Under each motor of a spraying drone hangs a nozzle, and this part carries it. Heights are from the underside of the motor mount, which is 208 mm above the ground.

- Mount: four tapped M3 holes on a 33 mm circle, at 45° to the arm.
- Nozzle: G1/4 male thread, 13 mm long. The top 8 mm go into this part, and the 5 mm below the joint carry a back nut 18 mm across flats. Its tip ends 60 mm below this part and must stay at least 90 mm off the ground.
- Hose: 6 mm, coming from the arm's side. It pushes into the top of the nozzle.
- The nozzle must be able to point its fan across the flight path whatever the arm's angle.
- Knocks from crops, farm chemicals, hosing down.
- 1,600 a year.

I make it a hollow post, so that the hose is guarded right down to the nozzle. It is 45 mm long, which puts the tip 208 - 45 - 60 = 103 mm above the ground.

A flange 42 mm across and 3 mm thick takes four M3 screws. Below it the post is about 22 mm thick down to 30 mm, where a knock bends it most, and then about 19 mm. The bore is 14 mm, flared at the top. An 11 mm window on the side that faces the arm, 20 mm down, lets the 6 mm hose in with room to bend.

The lower end is tapped G1/4, 10 mm deep, with 2.9 mm of wall outside the thread. The nozzle's back nut locks against the end face, so the fan can be set to any angle.

Glass-filled nylon is stiff and tough enough for a post this thick; how it stands the customer's chemicals is still to be tested. The post is moulded with its draft along the axis; thread and window are cut afterwards, which keeps side cores out of the tool.

CAD program (build123d, mm):

```python
"""Nozzle stem."""

import math
from build123d import *

M3_CLEAR = 3.4
G14 = 13.16
G14_DRILL = 11.8
STEM_LONG, STEM_D, STEM_BORE, STEM_FLANGE, STEM_STEP, STEM_SCREW_R = 45, 19, 14, (42, 3), (22, 30), 16.5
STEM_WINDOW = (-20, 11)
UP, DOWN, CUT = (Align.CENTER, Align.CENTER, Align.MIN), (Align.CENTER, Align.CENTER, Align.MAX), Mode.SUBTRACT
sin = lambda degrees: math.sin(math.radians(degrees))
cos = lambda degrees: math.cos(math.radians(degrees))
tan = lambda degrees: math.tan(math.radians(degrees))
square = lambda r: [(r * cos(a), r * sin(a)) for a in (45, 135, 225, 315)]  # four holes on a circle


def revolved(points):
    """A turned solid from its half section, as radius and height."""
    with BuildPart() as solid:
        with BuildSketch(Plane.XZ):
            Polygon(*points, align=None)
        revolve(axis=Axis.Z)
    return solid.part


stem_r = lambda z: STEM_D / 2 + (z + STEM_LONG) * tan(0.6)
STEM_THREAD = 10


def stem_moulding():
    flange, step = STEM_FLANGE, STEM_STEP
    with BuildPart() as stem:
        add(revolved([(STEM_BORE / 2 + 2, 0), (flange[0] / 2, 0), (flange[0] / 2 - 0.1, -flange[1]), (step[0] / 2, -flange[1]), (step[0] / 2 - 0.4, -step[1] + 1), (stem_r(-step[1]), -step[1]),
                      (stem_r(-STEM_LONG), -STEM_LONG), (G14_DRILL / 2 - 0.15, -STEM_LONG), (G14_DRILL / 2, -STEM_LONG + STEM_THREAD + 3), (STEM_BORE / 2 - 0.3, -STEM_LONG + STEM_THREAD + 7), (STEM_BORE / 2, -flange[1] - 4)]))
        with Locations(*square(STEM_SCREW_R)):
            Cylinder(M3_CLEAR / 2, flange[1], align=DOWN, mode=CUT)
    return stem.part


with BuildPart() as stem:
    add(stem_moulding())
    with Locations((0, 0, -STEM_LONG)):
        Cylinder(G14 / 2, STEM_THREAD, align=UP, mode=CUT)
        Cylinder(G14_DRILL / 2, STEM_THREAD + 3, align=UP, mode=CUT)
    with Locations(Plane((0, 0, STEM_WINDOW[0]), z_dir=(-1, 0, 0))):
        Cylinder(STEM_WINDOW[1] / 2, STEM_D, align=UP, mode=CUT)

result = stem.part
```
